Lower body cover of a spraying quadcopter, against mist and washing. Sizes in mm from the aircraft's centre, X forward; heights over the ground.

- Rim at 698.5, 3 below the upper cover's rim: half-length 427, half-width 138 at the ends and 220 amidships, 254 to the diagonals.
- M4 standoffs end at height 652 at (±40, ±196), and at 495 at (±339, ±78).
- Battery wells at both ends reach x ±378, y ±100, down to 610, with leads below to 560.
- Amidships the tank hangs close beneath; its head and hangers, 184 × 344, pass up through the centre, and hoses at x −128 within y ±41.
- Arm sockets, 88 × 100, leave along the diagonals at height 722.
- It carries a camera on each end at 590 (screws ±24 across), a 22 mm button at the rear at 657, and a radar below at x −341 (screws ±30 across).
- Rubber parts glued to this cover keep the spray out: a band over both covers' rims, a skirt round the tank's head and hangers, and a seal round the hoses. The skirt laps 7 past its window and the hose seal 5. A rubber collar on each arm socket shields its notch.
- Leaked water must run out. 1,200 a year.

At about 850 by 440 mm and 1,200 a year, an injection mould would be hard to pay back. I vacuum-form it from ASA, which stands sun, and draw it as 1.7 mm thick.

The shape follows what lies inside. Amidships it is a shallow tray at height 650, which leaves the room below to the tank. At each end a deep bow goes down round the battery well and its leads to 493. The bow's end wall leans 5.5 degrees and its sides 6.5, so it comes off the tool, and large rounded corners keep the sheet from thinning there. The bow's lower part steps back to a flat chin, where the radar sits.

The router trims the rim, the socket notches, 91 mm wide, and the windows for tank and hoses. A jig drills the rest, with an 8 mm drain in each chin.

CAD program (build123d, mm):

```python
"""Belly cover."""

import functools
import math
from collections import namedtuple
from build123d import *

AZIMUTHS = (-45, 45, 135, 225)
ARM_Z = 722
CLEAR = {3: 3.4, 4: 4.5, 5: 5.5, 6: 6.6, 8: 9}  # clearance holes
PITCH = {3: 0.5, 4: 0.7, 5: 0.8, 6: 1, 8: 1.25}
SOCKET_H = 100
DECK_T = 2
DECK_LOW = ARM_Z - SOCKET_H / 2
HOSE_PORT = (-128, 0, 24, 90)
BATTERY_X = 319
BATTERY_H = 317
BATTERY_TOP = 936
BAY_WALL = 1.8
BAY_RIB = 7
BAY_FLOOR = BATTERY_TOP - BATTERY_H - BAY_RIB
BAY_POST_X = 20
BAY_POST_Y = 78
WAIST_Z = 700
WAIST_GAP = 3
COVER_WALL = 1.7
COVER_EDGE = 22
COVER_BLEND = 2
BELLY_POST = 18
BAY_POST = 115
TRAY_Z = DECK_LOW - DECK_T - BELLY_POST - COVER_WALL
KEEL_Z = BAY_FLOOR - BAY_WALL - BAY_POST - COVER_WALL
END_X, END_Y, SIDE_Y, DIAGONAL_R = 427, 138, 220, 254  # the outline at the waist
BOW_LEAN, BOW_TAPER, BOW_TOP, BOW_STEP_Z = 5.5, 6.5, 740, 546  # the end wall and the sides draw in from the waist, in degrees
CHIN_X, CHIN_STEP, CHIN_FRONT, CHIN_BACK, BOW_ROOT_X = 341, (385, 533), 379, 314, 150
TRAY_ROWS = [(BOW_TOP + 20, -226, 226, 226, 87), (TRAY_Z, -214, 214, 214, 75)]
BELLY_POSTS = [(x, y) for x in (-40, 40) for y in (-196, 196)]
NOTCH_W, NOTCH_H, HEAD_WINDOW = 91, 106, (192, 352)
BUTTON_Z = 657
BUTTON_HOLE = 22
CAMERA_Z = 590
CAMERA_SCREW_Y = 24
RADAR_SCREW_Y = 30
UP, DOWN = (0, 0, 1), (0, 0, -1)
Bore = namedtuple("Bore", "at along d depth tap ream sink blind", defaults=(False, False, 0, False))


def tan(degrees):
    return math.tan(math.radians(degrees))


def spot(place, point=(0, 0, 0)):
    """A point of a placed piece, in the frame that it is placed in."""
    return tuple((place * Pos(*point)).position)


def way(place, direction):
    return tuple(Vector(spot(place, direction)) - place.position)


def seat(point, along=DOWN):
    """The place of a screw whose head bears at point and whose shank runs along."""
    return Location(Plane(point, z_dir=-Vector(along)))


def peg(point, along, d, length, end_d=None):
    """A cylinder or cone from point."""
    plane = Plane(point, z_dir=along)
    return Solid.make_cone(d / 2, end_d / 2, length, plane) if end_d else Solid.make_cylinder(d / 2, length, plane)


def drill(bores):
    """Cuts bores into the part that is being built; each starts 2 outside its face."""
    add([peg(Vector(b.at) - Vector(b.along) * 2, b.along, b.d, b.depth + 2) for b in bores], mode=Mode.SUBTRACT)
    for b in (b for b in bores if b.blind):  # the drill runs on past a thread, and ends in its point
        d, depth = (b.d - PITCH[b.d], b.depth + 3 * PITCH[b.d]) if b.tap else (b.d, b.depth)
        add(seat(b.at, b.along) * turned([(0, 0), (d / 2, 0), (d / 2, -depth), (0, -depth - 0.3 * d)]), mode=Mode.SUBTRACT)
    if sinks := [peg(b.at, b.along, b.sink, (b.sink - b.d + 1) / 2, b.d - 1) for b in bores if b.sink]:
        add(sinks, mode=Mode.SUBTRACT)


def turned(outline):
    """A piece of revolution about Z, from its (radius, z) outline; a third size rounds that corner."""
    with BuildPart() as piece:
        with BuildSketch(Plane.XZ) as section:
            Polygon(*[corner[:2] for corner in outline], align=None)
            for r, z, radius in (corner for corner in outline if len(corner) > 2):
                fillet(section.vertices().sort_by_distance((r, z, 0))[0], radius)
        revolve(axis=Axis.Z)
    return piece.part


def faceted(rows, edge, wall=0, slant=1):
    """A body lofted flat from row to row, with all edges rounded; with wall, the room inside it. A corner cut is slant times as long as wide."""
    def outline(z, x0, x1, y, cut):
        half = [(x0, y - cut), (x0 + slant * cut, y), (x1 - slant * cut, y), (x1, y - cut)] if cut else [(x0, y), (x1, y)]
        return Wire.make_polygon([(px, py, z) for px, py in half] + [(px, -py, z) for px, py in half[::-1]])
    core = hull = Solid.make_loft([outline(*row) for row in rows], ruled=True)
    for face in hull.faces():
        core = core.split(Plane(face.center(), z_dir=face.normal_at()).offset(-edge), Keep.BOTTOM)
    return core.clean().offset_3d([], edge - wall, kind=Kind.ARC)


def slab(z0, z1):
    return Solid.make_box(2000, 2000, z1 - z0, Plane((-1000, -1000, z0)))


SIDES = [Location(), Rot(Z=180)]
QUARTERS = [Pos(0, 0, ARM_Z) * Rot(Z=a) for a in AZIMUTHS]
BAYS = [side * Pos(BATTERY_X, 0, BAY_FLOOR) for side in SIDES]


def bow_x(z):
    return END_X - (WAIST_Z - z) * tan(BOW_LEAN)


def bow_form(wall):
    """Its sides run flush down into the chin, which stands back from the end wall by a step."""
    corners = [((bow_x(BOW_STEP_Z), BOW_STEP_Z), COVER_EDGE + 1), (CHIN_STEP, 8), ((CHIN_FRONT, KEEL_Z), COVER_EDGE + 1), ((CHIN_BACK, KEEL_Z), COVER_EDGE + 4)]
    root = (BOW_ROOT_X - (BOW_TOP - TRAY_Z) * (CHIN_BACK - BOW_ROOT_X) / (TRAY_Z - KEEL_Z), BOW_TOP)
    with BuildPart() as bow:
        with BuildSketch(Plane.XZ) as side:
            Polygon(root, *[corner for corner, _ in corners[::-1]], (bow_x(BOW_TOP), BOW_TOP), align=None)
            for corner, radius in corners:
                fillet(side.vertices().sort_by_distance((*corner, 0))[0], radius)
            if wall:
                offset(amount=-wall, kind=Kind.INTERSECTION)
        extrude(amount=SIDE_Y, both=True)
        for sign in (1, -1):
            split(bisect_by=Plane((0, sign * END_Y, WAIST_Z), z_dir=(0, sign, -tan(BOW_TAPER))).offset(-wall), keep=Keep.BOTTOM)
        fillet(bow.edges().filter_by(lambda e: abs(e.center().Y) > 1 and e.center().Z < BOW_TOP - 5), COVER_EDGE - wall)
    return bow.part


@functools.cache
def belly_form(wall=0):
    """A tray under the frame, and at each end a bow round the battery bay."""
    with BuildPart() as form:
        add(faceted(TRAY_ROWS, 12, wall))
        for side in SIDES:
            add(side * bow_form(wall))
            if not wall:
                fillet(form.edges(Select.NEW).filter_by(lambda e: e.center().Z < WAIST_Z), COVER_BLEND)
    return form.part


def socket_notches():
    return [quarter * Solid.make_box(60, NOTCH_W, NOTCH_H, Plane((DIAGONAL_R - 30, -NOTCH_W / 2, -NOTCH_H / 2))) for quarter in QUARTERS]


def bow_face(z):
    """A place on the bow's end wall, with Z pointing out of it and X across the aircraft."""
    return Location(Plane((bow_x(z), 0, z), x_dir=(0, 1, 0), z_dir=(1, 0, -tan(BOW_LEAN))))


BUTTON = SIDES[1] * bow_face(BUTTON_Z)
CAMERAS = [side * bow_face(CAMERA_Z) for side in SIDES]
CHINS = [side * Pos(CHIN_X, 0, KEEL_Z) * Rot(X=180) * Rot(Z=90) for side in SIDES]
RADAR = CHINS[1]
BOW_POSTS = [spot(bay, (BAY_POST_X, y, 0))[:2] for bay in BAYS for y in (-BAY_POST_Y, BAY_POST_Y)]
BELLY_BORES = [Bore((x, y, z), UP, 5, 3) for z, places in ((TRAY_Z, BELLY_POSTS), (KEEL_Z, BOW_POSTS)) for x, y in places] + [
    Bore(spot(BUTTON), way(BUTTON, DOWN), BUTTON_HOLE + 0.5, 3)] + [
    Bore(spot(place, (x, 0, 0)), way(place, DOWN), CLEAR[4] if x else 10, 3)
    for places, pitch in ((CAMERAS, CAMERA_SCREW_Y), ([RADAR], RADAR_SCREW_Y)) for place in places for x in (-pitch, 0, pitch)] + [
    Bore(spot(place, (RADAR_SCREW_Y + 16, 0, 0)), UP, 8, 5) for place in CHINS]  # the last two drain the chins


def belly_windows():
    with BuildSketch() as windows:
        RectangleRounded(*HEAD_WINDOW, 16)
        with Locations(HOSE_PORT[:2]):
            RectangleRounded(*HOSE_PORT[2:], 10)
    return windows.sketch


with BuildPart() as cover:
    add(belly_form())
    add(belly_form(COVER_WALL), mode=Mode.SUBTRACT)
    add(slab(0, WAIST_Z - WAIST_GAP / 2), mode=Mode.INTERSECT)
    add(socket_notches(), mode=Mode.SUBTRACT)
    extrude(Pos(0, 0, TRAY_Z) * belly_windows(), 4, both=True, mode=Mode.SUBTRACT)
    drill(BELLY_BORES)

result = cover.part
```
